One side of a facade robot's brush carrier needs a part that ties a 20 mm slotted arm to a cross tube and also holds a skid and the end of a spray bar; 20 are needed a year. With distances along the arm from its pivot, and toward the glass from its centre line, the 20 mm square cross tube is centred at 485 mm and stops 7.5 mm short of the arm's inner face, the skid's two M4 bolts are at 522 and 548 mm, 22 mm out, and the bar's G1/8 end fitting is at 590 mm, 20 mm out. The arm's slot takes M5 nuts, and the skid may be pushed sideways with 17 N, 75 mm beyond the arm's glass-side face, in constant spray.

All these neighbours meet beside the arm's inner face, so a single plate there can serve them. It is 3 mm 5052-H32, laser-cut with one bend and anodised.

The plate lies flat on the arm from 475 to 650 mm, held by two M5 screws in the slot, 93 mm apart. Toward the glass it widens to 32 mm from the centre line, enough to surround the skid's bolts and the spray bar. A 10 mm hole lets the G1/8 thread through, so the fitting clamps the bar's end to the plate.

At the cross tube, a 20 mm wide tab turns through 90° onto the tube's glass-side face and takes two rivets, 14 mm apart. The bend has an inside radius of 3 mm, and the outline is cut back beside it so that the fold stays free.

The skid's side push bends the plate with 17 N × 75 mm = 1.3 N m. The two bolts stand 26 mm apart and 12 mm beyond the arm's face, so about 50 mm of the plate's length takes it there. That gives about 17 MPa, against the 160 MPa at which 5052-H32 yields.

The model, in CadQuery:

```python
"""Right cheek. x runs outward from the middle of the cross tube, y toward the glass from the arm's centre line, and z along the arm from its pivot."""

import cadquery as cq

WIDTH = 500
TUBE = 20
RIVET_HOLE = 4.1
BOSS_HEAD = 1.5
CLEAR = {3: 3.4, 4: 4.5, 5: 5.5, 6: 6.6, 8: 8.4}
PROFILE = 20
SHOULDER_L = 30
ARM_X = WIDTH / 2 + BOSS_HEAD + SHOULDER_L / 2
BRACE_Z = 485
BRACE_RIVET_X = (224, 238)
CHEEK_T = 3
CHEEK_TOP = 650
CHEEK_SCREW_Z = (510, 603)
CHEEK_X = ARM_X - PROFILE / 2 - CHEEK_T
SKID_SCREWS = [(22, 522), (22, 548)]
SPRAY_AT = (20, 590)

t, edge, tab = CHEEK_T, PROFILE / 2, (BRACE_Z - TUBE / 2, BRACE_Z + TUBE / 2)
wide, narrow = SPRAY_AT[0] + 12, SPRAY_AT[0] + 4

outline = [
    (-edge, tab[0]), (edge - t, tab[0]), (edge - t, tab[1]), (edge - 2 * t, tab[1]), (edge - 2 * t, tab[1] + t), (narrow, tab[1] + t), (wide, tab[1] + 17),
    (wide, SPRAY_AT[1] + 2), (narrow, SPRAY_AT[1] + 22), (narrow, CHEEK_TOP), (-edge, CHEEK_TOP),
]
plate = (
    cq.Workplane("YZ", origin=(CHEEK_X, 0, 0))
    .polyline(outline).close()
    .extrude(t)
    .edges("|X").filter(lambda e: e.Center().y > edge + 1)
    .fillet(8)
)

holes = cq.Workplane("YZ", origin=(CHEEK_X, 0, 0))
for centres, d in (([(0, z) for z in CHEEK_SCREW_Z], CLEAR[5]), (SKID_SCREWS, CLEAR[4]), ([SPRAY_AT], 10)):
    plate = plate.cut(holes.pushPoints(centres).circle(d / 2).extrude(t, combine=False))

# The tab, bent with inside radius t
bent_tab = (
    cq.Workplane("XY", origin=(0, 0, tab[0]))
    .moveTo(BRACE_RIVET_X[0] - 8, edge)
    .lineTo(CHEEK_X - t, edge)
    .tangentArcPoint((CHEEK_X, edge - t), relative=False)
    .lineTo(CHEEK_X, -edge)
    .lineTo(CHEEK_X + t, -edge)
    .lineTo(CHEEK_X + t, edge - t)
    .tangentArcPoint((CHEEK_X - t, edge + t), relative=False)
    .lineTo(BRACE_RIVET_X[0] - 8, edge + t)
    .close()
    .extrude(TUBE)
)
rivet_holes = (
    cq.Workplane("XZ", origin=(0, edge, 0))
    .pushPoints([(x, BRACE_Z) for x in BRACE_RIVET_X])
    .circle((RIVET_HOLE + 0.1) / 2)
    .extrude(-t)
)

result = plate.union(bent_tab).cut(rivet_holes)
```
